Holds the three front lenses of a small telescope.

- Datum: the flat face that the cell is screwed back against. From it a male M43 x 0.75 thread stands 6.5 mm forward, with a 40 mm bore.
- Lenses: 42 mm +0/-0.02, clear over 40 mm, 2, 5 and 2 mm thick at the rim, with two 1.5 mm spacers. The rear lens rests 8 mm ahead of the datum. Its back bulges 1.5 mm toward the datum inside the clear diameter.
- A threaded ring, M43 x 0.75 and 4 mm long, clamps the stack from the front. Ahead of it, a filter with the same thread needs 3 mm.
- A hood with a 47 mm bore slides over the cell.
- The lenses must stay centred but not be squeezed from -20 to +40 °C.
- The cell is removed with a spanner from the front.
- 1,500 a year.

Everything is loaded from the front, so one clamping can turn the lens bore and its seat true to each other. The bore is 42.06 mm. Anodising takes about 0.01 mm, and cooling by 40 K takes at most 18e-6 x 42 x 40 = 0.030 mm (aluminium's 23.6e-6 less the middle lens's 5.6e-6), so the glass stays free.

The rear lens rests on a lip 1 mm thick with a 40 mm opening. The 12 mm stack ends 20 mm ahead of the datum. Another 7 mm of M43 thread and relief holds the clamping ring and leaves 3 mm for the filter, which makes the cell 27 mm long.

The thread's relief runs 0.5 mm past the first lens rim, so the ring always reaches the glass.

Outside, 46.6 mm clears the hood by 0.2 mm a side and leaves 1.7 mm of wall at the reliefs. Two slots in the front face, 2.5 mm wide and 1 mm deep, take the spanner.

Aluminium 6061-T6 is turned from tube and black anodised against stray light.

CAD program (FreeCAD, mm):

```python
"""Objective cell: z runs toward the camera, from the front face at 0 to the datum face at 27."""

import FreeCAD as App
import Part
from FreeCAD import Vector

EDGE = 0.25
GAP = 0.2
GLASS_FIT = 0.06  # bore over lens, 0.05 once anodised: the cells don't pinch the glass in frost
APERTURE, OBJECTIVE_D, OBJECTIVE_GAP = 40, 42, 1.5
# nd/Vd, radii (+: centre toward the camera), thickness at the clear diameter
OBJECTIVE = [("1.497/81.6", 157, -157, 2), ("1.713/53.8", -101, 322, 5), ("1.497/81.6", 133, -133, 2)]
SPANNER_W = 2.5
SPANNER_DEPTH = 1
SEAT_L, GLASS_LEAD, SHORT_RELIEF = 1, 0.5, 1.2  # lens seat; a retainer's thread ends just past the first rim
CELL_D, CELL_L, OBJECTIVE_AT = 46.6, 27, 7
OBJECTIVE_SEAT = OBJECTIVE_AT + sum(rim for *_, rim in OBJECTIVE) + 2 * OBJECTIVE_GAP
# Threads: diameter, mouth, end, relief
FILTER_THREAD = (43, 0, OBJECTIVE_AT + GLASS_LEAD, SHORT_RELIEF)  # M43 x 0.75 filter, and the retainer
CELL_REAR = (43, CELL_L, OBJECTIVE_SEAT + SEAT_L, SHORT_RELIEF)


def threaded(d, mouth, end, relief):
    """The steps (diameter, to z) of a thread and of the relief at its shoulder."""
    if mouth < end:
        return [(d, end - relief), (d + GAP, end)]
    return [(d + GAP, end + relief), (d, mouth)]


def wall(outside, inside):
    """Sketches half the section of a turned piece from its steps (diameter, to z)."""
    def corners(steps):
        starts = [0] + [z for _, z in steps]
        return [Vector(d / 2, 0, z) for (d, end), start in zip(steps, starts) for z in (start, end)]
    points = [*corners(outside), *reversed(corners(inside))]
    return Part.Face(Part.makePolygon(points + points[:1]))


def make_cell_blank():
    section = wall([(CELL_D, CELL_L)],
                   [*threaded(*FILTER_THREAD), (OBJECTIVE_D + GLASS_FIT, OBJECTIVE_SEAT),
                    (APERTURE, OBJECTIVE_SEAT + SEAT_L), *threaded(*CELL_REAR)])
    blank = section.revolve(Vector(0, 0, 0), Vector(0, 0, 1), 360)
    rims = [e for e in blank.Edges
            if isinstance(e.Curve, Part.Circle) and abs(e.Curve.Radius - CELL_D / 2) < 1e-4]
    return blank.makeChamfer(EDGE, rims)


spanner_slot = Part.makeBox(2 * CELL_D, SPANNER_W, 2 * SPANNER_DEPTH,
                            Vector(-CELL_D, -SPANNER_W / 2, -SPANNER_DEPTH))

result = make_cell_blank().cut(spanner_slot)
Part.show(result)
```
